A sprung ankle joint on the outside of an exoskeleton's foot needs a cover against knocks, trouser legs and fingers. The same piece goes on both legs, 120 a year.

Datum: the ankle axis and the outer deck of the ankle's block. On the deck a rocker swings about the axis, with two springs 20 mm across running upward, 21 either side of it. All this reaches 21 above the deck, and the rocker 27 to either side. The deck is 82 wide at 31 above the axis, and narrows to 24 at its lower end, 20 below the axis.

From above comes the shank's sliding sleeve, a squarish arch 81 wide and 55.5 high over the deck. It ends 46 above the axis, and no gap may open there. Two M3 screws come through the deck from behind, 36 up and 36 either side, and stand out by 5. A 3 mm lead runs down inside and leaves toward the foot at the block's edge. The floor is 101 below the axis.

The sleeve sets the section, not the springs. The cap's mouth is 86 wide and 58 high over the deck, with a 2 mm wall, which leaves 0.5 round the sleeve. It runs up to 54 above the axis, so it laps the sleeve by 8 and hides its end.

Downward it narrows to 78 and closes 36 below the axis, with a well rounded end that slides off door frames and trouser legs. It is symmetric front to rear, so it fits left and right.

Two lugs, grown into the side walls, stand on the deck and take M3 inserts set with heat. The screws come from behind and leave the outside plain. The rim stays 0.5 off the deck. But the deck narrows more than the cap: a plain rim would leave a gap of 15 on each side of the axis and 14 under the block, where the rocker's lobes sweep over the deck's edge and a finger or a trouser leg could get in from the leg's side. So from 20 above the axis down, an inner wall 2 thick runs 2.5 further in, set 1 behind the cap's face, and carries a flange 2 thick, flush with the deck, that ends 5 from the block's edge. That is too narrow for a finger, and passes the rocker by 1 when the cap is fitted with the foot level. But below the axis the turning rocker sweeps over the whole 5 and would catch the lead, so the flange also has a notch 4 wide on each side, 10 above the axis and out to the wall, where the lead leaves clear of the rocker. PA12, sintered and painted, suits 120 a year without a mould.

The part in build123d (millimetres):

```python
"""Ankle cap. X runs up the leg from the ankle axis, Y front to rear, Z outward; the deck lies at Z = 24."""

import math
from bisect import bisect
from dataclasses import dataclass
from itertools import accumulate
from build123d import *

DECK_Z = 24
COVER_T = 2
RIM_Z = 24.5
POST_D = 8
SHANK_SECTION = (-43, 43, RIM_Z, 82, 3.6)
ANKLE_ROWS = [(-36, -39, 39, RIM_Z, 73, 3.6), (15, -42, 42, RIM_Z, 79, 3.6), (40, *SHANK_SECTION), (54, *SHANK_SECTION)]
FLANGE_X, LEAD_NOTCH = 20, (8, 12, -39, 39)  # the flange's upper end, and the notches that the lead leaves by
FLANGE_EDGE = [(30, -38.4, 0), (16.3, -38.4, 0), (-25, -14.9, 21), (-25, 14.9, 21), (16.3, 38.4, 0), (30, 38.4, 0)]  # 5 outside the block's edge
UP = (0, 0, 1)
PITCH = {2.5: 0.45, 3: 0.5, 4: 0.7, 5: 0.8, 6: 1, 8: 1.25}
DRILL_POINTS = {"drill": 118, "tap": 140, "ream": 140}


def pairs(xs, y):
    return [(x, side * y) for x in xs for side in (1, -1)]


def level(points, z):
    return [(x, y, z) for x, y in points]


CAP_BOLTS = pairs([36], 36)


@dataclass(frozen=True)
class Holes:
    """Like holes: their mouths, the way in, size and depth. kind: drill, flat, ream, tap, chamfer or seat (bored)."""
    at: list
    along: tuple
    d: float
    depth: float
    kind: str = "drill"
    blind: bool = False
    sink: float = 0  # diameter of the countersink or lead-in
    counterbore: tuple = ()

    @property
    def pitch(self):
        return PITCH[self.d] if self.kind == "tap" else 0

    @property
    def core(self):
        """A stock drill, which leaves a reamer 0.2 or 0.25."""
        if self.kind == "ream":
            return round(round(self.d, 1) - (0.25 if self.d > 13 else 0.2), 2)
        return round(self.d - self.pitch, 2)

    @property
    def drilled(self):
        return self.depth + (1 if self.kind == "ream" else 2 * self.pitch) * self.blind

    def profile(self):
        r, core = self.d / 2, self.core / 2
        mouth = [(self.sink / 2, 0), (r, self.sink / 2 - r)] if self.sink else [(r, 0)]
        if self.counterbore:
            mouth = [(self.counterbore[0] / 2, 0), (self.counterbore[0] / 2, self.counterbore[1]), (r, self.counterbore[1])]
        run_out = [(core, self.depth), (core, self.drilled)] if self.drilled > self.depth else []
        point = core / math.tan(math.radians(DRILL_POINTS[self.kind] / 2)) if self.blind and self.kind in DRILL_POINTS else 0
        return [(0, 0), *mouth, (r, self.depth), *run_out, (0, self.drilled + point)]


def turned(profile):
    """A solid of revolution about Z from (radius, z) corners."""
    with BuildPart() as part:
        with BuildSketch(Plane.XZ):
            with BuildLine():
                Polyline(*profile, close=True)
            make_face()
        revolve(axis=Axis.Z)
    return part.part


def drills(table):
    """What a table of holes takes away."""
    return [Plane(origin=at, z_dir=holes.along).location * turned(holes.profile()) for holes in table for at in holes.at]


def outline(corners):
    """A face through (x, y, corner radius)."""
    with BuildSketch() as sketch:
        with BuildLine():
            points = [c[:2] for c in corners]
            clockwise = sum(a[0] * b[1] - a[1] * b[0] for a, b in zip(points, points[1:] + points[:1])) < 0
            Polyline(*(points[::-1] if clockwise else points), close=True)
        make_face()
        for x, y, r in corners:
            if r:
                fillet(sketch.vertices().sort_by_distance((x, y, 0))[0], r)
    return sketch.sketch


def oblong(x0, x1, y0, y1, r=0):
    return outline([(x0, y0, r), (x1, y0, r), (x1, y1, r), (x0, y1, r)])


def slab(face, z0, z1, plane=Plane.XY):
    """A sketch extruded between two levels."""
    with BuildPart() as part:
        with BuildSketch(plane.offset(z0)):
            add(face)
        extrude(amount=z1 - z0)
    return part.part


def section(x, y0, y1, rim, crown, n):
    """An arch across X on the rim line. n: 2 is an ellipse, 3 full, 6 nearly square."""
    y, half, high = (y0 + y1) / 2, (y1 - y0) / 2, crown - rim
    turns = [k * math.pi / 400 for k in range(401)]
    fine = [Vector(x, y + half * math.copysign(abs(math.cos(t)) ** (2 / n), math.cos(t)), rim + high * (math.sin(t) ** (2 / n) if 0 < k < 400 else 0)) for k, t in enumerate(turns)]
    run = [0, *accumulate((b - a).length for a, b in zip(fine, fine[1:]))]
    spots = [(bisect(run, s := run[-1] * k / 14) - 1, s) for k in range(1, 14)]
    points = [fine[0], *(fine[i] + (fine[i + 1] - fine[i]) * ((s - run[i]) / (run[i + 1] - run[i])) for i, s in spots), fine[-1]]
    arch = Edge.make_spline(points, [Vector(0, 0, way * run[-1] / 14) for way in (1, -1)], parameters=list(range(15)), scale=False)
    return Wire([arch, Edge.make_line(fine[-1], fine[0])])


def closing(row, depth, how, slope=0):
    """Rows that close an end over depth: a "dome", or "flat" with an edge of that radius. Its crown runs out with the slope."""
    x, y0, y1, rim, crown, n = row
    y, rows = (y0 + y1) / 2, []
    for f in (0.12, 0.2, 0.3, 0.4, 0.5, 0.6, 0.7, 0.8, 0.87, 0.93, 0.97, 0.99, 1):
        size, edge = (f, 0) if how == "dome" else (1, abs(depth) * (1 - f))
        short = depth * math.sqrt(1 - f * f)
        rows.append((x + depth - short, y + (y0 - y) * size + edge, y + (y1 - y) * size - edge, rim, rim + (crown - slope * short - rim) * size - edge, n))
    return rows


def even(rows, count=30):
    """Rows at even steps, on curves that pass through the given ones and never overshoot them."""
    steps = [math.hypot(b[0] - a[0], max(abs(v - u) for u, v in zip(a[1:5], b[1:5]))) for a, b in zip(rows, rows[1:])]
    rates = [[(v - u) / h for u, v in zip(a, b)] for a, b, h in zip(rows, rows[1:], steps)]
    slopes = [rates[0], *([2 * p * q / (p + q) if p * q > 0 else 0 for p, q in zip(a, b)] for a, b in zip(rates, rates[1:])), rates[-1]]
    out = []
    for i in range(count):
        s, k = i * sum(steps) / (count - 1), 0
        while k < len(steps) - 1 and s > steps[k]:
            s, k = s - steps[k], k + 1
        t, h = s / steps[k], steps[k]
        out.append([(1 + 2 * t) * (1 - t) ** 2 * a + t * (1 - t) ** 2 * h * p + t * t * (3 - 2 * t) * b + t * t * (t - 1) * h * q for a, b, p, q in zip(rows[k], rows[k + 1], slopes[k], slopes[k + 1])])
    return out


def hull(rows, wall=0, start=None, end=None):
    """A smooth solid along X through the rows; with a wall, the room inside it, which runs past the rim and past open ends."""
    def inset(k, column):
        a, b = rows[max(k - 1, 0)], rows[min(k + 1, len(rows) - 1)]
        return wall * math.hypot(1, (b[column] - a[column]) / (b[0] - a[0]))
    laid = [(x, y0 + inset(k, 1), y1 - inset(k, 2), rim, crown - inset(k, 4), n) for k, (x, y0, y1, rim, crown, n) in enumerate(rows)]
    for way, how in ((1, start), (-1, end)):
        first, *rest = laid[::way]
        first = (first[0] + way * (wall if how else -bool(wall)), *first[1:])
        laid = ((closing(first, way * (how[0] - wall), *how[1:]) if how else [first]) + rest)[::way]
    return Solid.make_loft([section(x, y0, y1, rim - bool(wall), crown, n) for x, y0, y1, rim, crown, n in even(laid)])


def insert_holes(points, z):
    return drills([Holes(level(points, z), UP, 4, 8)])


def lugs(points, reach):
    """Bosses for M3 inserts that stand on the block's deck. They are drawn out to Y = reach, past the cover's wall, and shell() trims them within it."""
    return [slab(oblong(x - POST_D / 2, x + POST_D / 2, *sorted((y - math.copysign(POST_D / 2, y), math.copysign(reach, y))), 3), DECK_Z, DECK_Z + 10) for x, y in points]


def shell(rows, fittings, **ends):
    """A hollow cover, with the fittings that stand inside it."""
    with BuildPart() as cover:
        add(hull(rows, **ends))
        add(hull(rows, COVER_T, **ends), mode=Mode.SUBTRACT)
        within = hull(rows, COVER_T / 2, **ends)
        add([fitting & within for fitting in fittings])
    return cover.part


def flange(rows, **ends):
    """Keeps fingers out between the cover and the block. Its wall starts in the middle of the cover's wall, and its floor is flush with the deck."""
    low = [(x, y0, y1, DECK_Z - COVER_T, crown, n) for x, y0, y1, _, crown, n in rows]
    with BuildPart() as part:
        add(slab(oblong(-40, FLANGE_X, -50, 50), DECK_Z - COVER_T, RIM_Z + COVER_T) & hull(low, COVER_T / 2, **ends))
        add(slab(oblong(-40, FLANGE_X + 5, -50, 50), DECK_Z, 30) & hull(low, 1.5 * COVER_T, **ends), mode=Mode.SUBTRACT)
        add(slab(outline(FLANGE_EDGE), 0, 30), mode=Mode.SUBTRACT)
        add(slab(oblong(*LEAD_NOTCH), 0, 30), mode=Mode.SUBTRACT)
    return part.part


with BuildPart() as cap:
    add(shell(ANKLE_ROWS, lugs(CAP_BOLTS, 55), start=(22, "flat")))
    add(flange(ANKLE_ROWS, start=(22, "flat")))
    add(insert_holes(CAP_BOLTS, DECK_Z), mode=Mode.SUBTRACT)

result = cap.part
```
